Between two 16-tooth gears in a toy's drive, an intermediate gear passes the motion on without changing the ratio. The two have module 0.5 and 20 degree teeth, and their axes lie 12 mm to either side of this gear's axis, in one line. It is fixed to a 2 mm steel shaft that turns in plain bearings. The ends of the bearing posts, each 4.6 mm across, leave 3.35 mm of height between them. It turns at about 310 rpm in grease, both ways, and each mesh can load a tooth with 10 N when the overload clutch slips. Each year takes 200,000.

With a pitch radius of 4 mm on each neighbour, 12 mm leaves 8 mm here: 32 teeth, 17 mm over the tips. A width of 3 mm fits between the posts with 0.35 mm to spare. At 10 N a tooth sees 10 / (3 x 0.5 x 0.35) = 19 MPa, which acetal carries.

A solid disc would cool slowly and sink, so one side is recessed to a 1.3 mm web between a 4.6 mm hub and the rim. The rim keeps about 1.35 mm under the teeth. The hub stays at full width, because it grips the shaft with a 1.92 mm bore and runs against the posts. The bore's edges are chamfered 0.2 mm for pressing.

A pin gate on the hub's face would leave a scar where it rubs on the post. Narrow lugs reach out from two sides of the hub into the recess, and the gate sits on one of them, 2.9 mm from the axis.

CAD program (build123d, mm):

```python
"""Idler gear."""

import math
from build123d import *

WALL = 1.5
BOSS_D = 4.6
MODULE, PRESSURE, ADDENDUM, DEDENDUM, THINNING = 0.5, 20, 0.5, 0.65, 0.07  # contact ratio 1.1 with the shafts 0.25 too far apart
GEAR_TEETH = 16
IDLER_TEETH = 32
SHAFT_D = 2
GRIP = 0.08
PRESS_BORE = SHAFT_D - GRIP
IDLER_W = 3
GEAR_GATE_R = 2.9  # a gear's gate lies outside the boss that it bears on


def polar(radius, degrees):
    return radius * math.cos(math.radians(degrees)), radius * math.sin(math.radians(degrees))


def gear_face(teeth, module=MODULE):
    """An involute spur gear with a tooth on +x."""
    pitch = module * teeth / 2
    base, root, tip = pitch * math.cos(math.radians(PRESSURE)), pitch - DEDENDUM * module / MODULE, pitch + ADDENDUM * module / MODULE
    involute = lambda radius: math.tan(a := math.acos(min(base / radius, 1))) - a
    half = lambda radius: math.degrees((math.pi / 2 - THINNING / module) / teeth + involute(pitch) - involute(radius))
    start, edges = max(base, root), []
    for k in range(teeth):
        at = lambda radius, side, tooth=k: Vector(*polar(radius, 360 * tooth / teeth + side * half(radius)))
        for side in (-1, 1):
            edges.append(Edge.make_three_point_arc(at(start, side), at((start + tip) / 2, side), at(tip, side)))
            if start > root:
                edges.append(Edge.make_line(at(root, side), at(start, side)))
        edges += [Edge.make_line(at(tip, -1), at(tip, 1)), Edge.make_line(at(root, 1), at(root, -1, k + 1))]
    return Face(Wire(edges))


teeth = IDLER_TEETH
width = IDLER_W
module = MODULE

with BuildPart() as gear:
    extrude(gear_face(teeth, module), width, dir=(0, 0, 1))
    Hole(PRESS_BORE / 2)
    chamfer(gear.edges().filter_by(lambda e: e.is_closed), 0.2)
    if teeth > GEAR_TEETH:  # a web between hub and rim
        with BuildSketch(Plane.XY.offset(width)):
            Circle(MODULE * teeth / 2 - 2)
            Circle(BOSS_D / 2, mode=Mode.SUBTRACT)
            SlotCenterToCenter(2 * GEAR_GATE_R, WALL, mode=Mode.SUBTRACT)  # a lug on the hub takes the gate
        extrude(amount=1.3 - width, mode=Mode.SUBTRACT)

result = gear.part
```
